- Holds the front water seal in the nose of a rotary rock drill.
- Datum: the nose's front face, on the spindle axis.
- Nose: 96 mm across at this face, with four M6 threads, 12 mm deep, on an 82 mm circle.
- Seal: 48 x 68 x 10 mm, flush with the face.
- Spindle: 48 mm, turning at 400 rpm through the seal.
- Chuck: its rear end turns 35 mm ahead of the face.
- Flushing water at 10 bar pushes the seal outward.
- Screws: M6 x 16 socket heads. The seal is changed underground.
- Ten a year; rock slurry outside.

Water presses on the ring between 48 and 68 mm: 1,822 mm² x 1 MPa = 1.8 kN. A press fit alone shouldn't be trusted with that, so a screwed ring backs the seal. Each of the four M6 screws takes about 0.46 kN.

The ring is laser-cut from 6 mm S355. Its bore is 51 mm, which leaves 1.5 mm around the spindle and still covers most of the seal's face. The outside matches the nose at 96 mm. On the 82 mm circle the 6.6 mm holes lie midway between the seal's seat and the outer edge.

With 6 mm of cover, an M6 x 16 screw has 10 mm in its thread. The screw heads end 12 mm ahead of the face, well behind the chuck.

The model, in FreeCAD:

```python
"""Seal cover."""

import math

import FreeCAD as App
import Part
from FreeCAD import Vector

CLEAR = {4: 4.5, 6: 6.6, 8: 9, 10: 11, 12: 13.5, 16: 17.5, 20: 22, 24: 26, 27: 30}
SEAL_TRACK = 48
NOSE_TIP = 96
SEAL_COVER_T = 6
SEAL_COVER_PCD = 82


def circle(count, d, at=(0, 0), start=0.5):
    return [(at[0] + d / 2 * math.cos(a), at[1] + d / 2 * math.sin(a)) for a in ((k + start) * math.tau / count for k in range(count))]


def holes(shape, d, *points):
    return shape.cut([Part.makeCylinder(d / 2, SEAL_COVER_T + 2, Vector(x, y, -1)) for x, y in points])


def round_tube(d, wall, length):
    return holes(Part.makeCylinder(d / 2, length), d - 2 * wall, (0, 0))


piece = round_tube(NOSE_TIP, (NOSE_TIP - SEAL_TRACK - 3) / 2, SEAL_COVER_T)
piece = holes(piece, CLEAR[6], *circle(4, SEAL_COVER_PCD))

result = piece
Part.show(result)
```
